Two hinges carry the stainless door of a wall box, and this is the half that sits on the door's back; at two per box, 8,000 are needed a year. Measured from the door's back face, a 3 mm pin runs parallel to it at 7.5 mm, gripped by the ears of the box's half, which stand 20 mm apart inside and rise from a base whose surface is 13 mm away. The door with its fittings weighs under 1 kg, its centre is 75 mm from the pin and the hinges are 150 mm apart; it must turn freely through 100° and endure daily hosing with alkaline cleaner.

Free turning with little end play decides this piece, since the load is small: 10 N × 75 / 150 is only 5 N sideways at each hinge. It is stamped from 2 mm 304 strip, which welds to the stainless door and resists the cleaner, and 8,000 a year can carry a progressive die.

The leaf is a U with two ears. It measures 19.4 mm over them, which leaves 0.3 mm at each side between the box's ears. The holes are 3.2 mm, so the leaf runs on the 3 mm pin while the other half grips it. They are drilled in line after bending, because holes punched in the flat would depend on both bends to line up.

Each ear ends in a 4 mm radius about the pin. Its end therefore stays 13 − 7.5 − 4 = 1.5 mm from the other half's base up to 90°, and the ear still clears it at 100°.

The model, in CadQuery:

```python
"""Door leaf."""

import cadquery as cq

DEPTH = 110
SHEET = 1  # thickness of the door's sheet
BODY_D = 94
HINGE_EYE = 3.2
LEAF_T = 2
LEAF_W = 8
DOOR_LEAF = 19.4
LEAF_RISE = (DEPTH - BODY_D - SHEET) / 2


def folded(t, length, width, height):
    """Sheet folded up at both ends, bent at an inside radius of t."""
    inside = (
        cq.Workplane("XY", origin=(0, 0, t))
        .box(width, length - 2 * t, height, centered=(True, True, False))
        .edges("|X and <Z")
        .fillet(t)
    )
    return (
        cq.Workplane("XY")
        .box(width, length, height, centered=(True, True, False))
        .edges("|X and <Z")
        .fillet(2 * t)
        .cut(inside)
    )


length = DOOR_LEAF
hole = HINGE_EYE

tip = LEAF_RISE + LEAF_W / 2
outline = (
    cq.Workplane("XZ")
    .slot2D(2 * tip, LEAF_W, 90)
    .moveTo(0, LEAF_RISE)
    .circle(hole / 2)
    .extrude(length, both=True)
)

result = folded(LEAF_T, length, 2 * LEAF_W, 2 * tip).intersect(outline)
```
